An oil-filled tank has to breathe as its oil warms and cools. Design the hollow upright on its cover that lifts the breather and the relief valve well clear of the oil. Heights are from the cover's top; the oil stands 73 mm below it.

- Cover: flat, with a 25 mm hole under the upright, through which splashed oil must run back.
- Hood: it leaves 200 mm of height. Its rear wall has a notch 114 mm wide and 183 high, 1 mm behind the upright, which should close the notch from inside.
- Breather: its socket, 32 mm across, sits on the rear face. A jar of 54 mm diameter hangs to 146 mm below the socket's axis, over bolt heads that reach z = 10.
- Relief valve: same size of socket, body 30 mm across, opens at 0.1 bar.
- Two lifting lugs stand 236 mm apart on either side.

A separate lid closes the top. Indoor use, oil up to 85 °C, 200 a year.

At 200 a year, a length of standard rectangular steel tube is the simplest closed box. It is 120 × 40 mm with a 3 mm wall, sawn to 185 mm, drilled, welded to the cover and painted.

The 120 mm side overlaps the hood's notch by 3 mm at each edge, and the height covers it by 2 mm. Under the hood there is still room for the lid.

Two 18 mm ports open through the rear wall into the sockets. The breather's is at z = 160, so its jar ends 14 mm above the cover and clears the bolt heads by 4 mm. The relief valve's is at z = 105. They lie 56 mm apart sideways; jar and valve need 27 + 15 = 42 mm, so 14 mm is left between them. The lower edges of the ports are 224 and 169 mm above the oil, and whatever splashes in drains through the open foot.

Pressure hardly loads the wall. At 0.1 bar the 114 mm inner width sees 0.01 × 114² / 12 / 1.5 = 7 MPa.

CAD program (OpenSCAD, mm):

```openscad
// Vent stack. Breather and relief valve open into it far above the oil; what splashes in runs back through the cover.

$fn = 96;

vent = [120, 40];
vent_t = 3;
vent_h = 185;
port_d = 18;
breather_at = [28, 160];  // x, and height over the cover
relief_valve_at = [-28, 105];

module oblong(size, radius) {
    offset(r = radius)
        square([size[0] - 2 * radius, size[1] - 2 * radius], center = true);
}

module port(at) {
    translate([at[0], vent[1], at[1]])
        rotate([90, 0, 0])
            cylinder(d = port_d, h = vent[1]);
}

difference() {
    linear_extrude(height = vent_h)
        difference() {
            oblong(vent, 2 * vent_t);
            oblong([for (side = vent) side - 2 * vent_t], vent_t);
        }

    for (at = [breather_at, relief_valve_at])
        port(at);
}
```
